- Running surface of a robot's drive wheel, 800 a year.
- Hub: aluminium rim, 188 mm diameter and 46 mm wide, primed for bonding. It has two grooves, 5 mm wide and 1.5 mm deep, 12 mm either side of the middle.
- The axle stands 100 mm above the floor.
- A fixed arch passes over the wheel at 104 mm radius; the opening below is 62 mm wide.
- Load 1,450 N; up to 87 N m of driving or braking torque; 2 m/s.
- The wheel also turns on the spot under load, on dusty concrete with 5 mm steps.
- It must not creep round the rim, and must not mark the floor.

Axle height and rim leave a ring 6 mm thick, so what I choose is the material, how it holds and how its edges end.

I take thermoplastic polyurethane of about 92 Shore A. It wears far better than rubber when the wheel scrubs on the spot, and is still soft enough to grip concrete. It is moulded straight onto the primed rim, which sits in the tool as an insert. A separate tyre would need stretching on and could creep.

At 87 N m the bond carries 87 / 0.094 = 930 N round the rim. Spread over 188π × 46 mm that averages 0.03 MPa, though the patch under the load sees more. The material also fills the two grooves, which keep the tread from walking sideways if the bond starts to fail.

The tread uses the rim's full 46 mm. Its outer edges have a 2 mm radius, so they do not tear on steps, and 42 mm remain flat on the floor.

CAD program (FreeCAD, mm):

```python
"""Wheel tread."""

import FreeCAD as App
import Part
from FreeCAD import Vector

WHEEL_D = 200
WHEEL_W = 46
TREAD_T = 6
RIM_GROOVES = (-12, 12)
RIM_GROOVE = (5, 1.5)
RIM_R = WHEEL_D / 2 - TREAD_T
WHEEL_RIM = [(RIM_R, -WHEEL_W / 2), *((RIM_R - deep * RIM_GROOVE[1], z + k * RIM_GROOVE[0] / 2) for z in RIM_GROOVES for deep, k in ((0, -1), (1, -1), (1, 1), (0, 1))), (RIM_R, WHEEL_W / 2)]


def turn(section):
    points = [Vector(r, 0, z) for r, z in section]
    half = Part.Face(Part.makePolygon(points + points[:1]))
    return half.revolve(Vector(0, 0, 0), Vector(0, 0, 1), 360)


# polyurethane of 92 Shore A, moulded onto the primed rim and into its grooves
tread = turn([(WHEEL_D / 2, WHEEL_W / 2), (WHEEL_D / 2, -WHEEL_W / 2), *WHEEL_RIM])
rims = [e for e in tread.Edges if isinstance(e.Curve, Part.Circle) and abs(e.Curve.Radius - WHEEL_D / 2) < 1e-4]
tread = tread.makeFillet(2, rims)

result = tread
Part.show(result)
```
